Once the owner of a dog whistle has found the right note, this piece locks the tuning screw by jamming against the whistle's body. It runs on the screw's M5.5 x 0.5 thread. With the body's rear face as datum, that face is flat from 5.7 to 6.6 mm diameter, and at the highest note the full thread ends 3.4 mm behind it; a plain 4.7 mm tail follows, with a countersunk key-ring hole starting at 6.3 mm. Bare, possibly wet fingers turn it with 0.05 to 0.15 N m, and it must clamp with at least 50 N. It lives in pockets among keys, doesn't enter the mouth, and may be up to 10 mm across. We need 200,000 a year.

The thread behind the body sets the length: 3.3 mm just fits on the full thread at the highest note. Less the small chamfers at both mouths, that gives six turns.

With a friction of 0.15, the clamp is torque divided by 0.99 mm (0.08 for the lead, 0.45 for the flanks, 0.46 for the face). So 0.05 N m gives 51 N, which is only just enough, and 0.15 N m gives 152 N.

Grip comes from 30 straight ribs, 0.3 mm deep, on an 8.7 mm diameter. At 0.1 N m the fingers need 100/4.35 = 23 N at the rim. The ribs run through to both faces, so the nut can be parted from drawn ribbed rod. At this volume that saves knurling every piece.

Free-cutting C360 brass suits the drilling and tapping, and nickel plating protects it in the pocket. Both faces are alike, so it can go on either way round.

The part in FreeCAD (millimetres):

```python
"""Lock nut."""

from math import cos, pi, radians, sin

import FreeCAD as App
import Part
from FreeCAD import Vector

THREAD_D = 5.5
THREAD_SINK_D = 5.7
NUT_D, NUT_L = 8.7, 3.3
RIBS, RIB_DEPTH, RIB_LAND = 30, 0.3, 0.2


def nut_section():
    """The drawn rod of the nut: straight ribs with a narrow land, between vee grooves."""
    crest, root = NUT_D / 2, NUT_D / 2 - RIB_DEPTH
    step, half_land = 360 / RIBS, 180 * RIB_LAND / (pi * NUT_D)
    rib = [(crest, -half_land), (crest, half_land), (root, step / 2)]
    return [
        Vector(0, r * cos(radians(k * step + angle)), r * sin(radians(k * step + angle)))
        for k in range(RIBS)
        for r, angle in rib
    ]


points = nut_section()
section = Part.Face(Part.makePolygon(points + [points[0]]))
nut = section.extrude(Vector(NUT_L, 0, 0))
nut = nut.cut(Part.makeCylinder(THREAD_D / 2, NUT_L, Vector(0, 0, 0), Vector(1, 0, 0)))

rims = [edge for edge in nut.Edges if isinstance(edge.Curve, Part.Circle)]
nut = nut.makeChamfer((THREAD_SINK_D - THREAD_D) / 2, rims)

result = nut
Part.show(result)
```
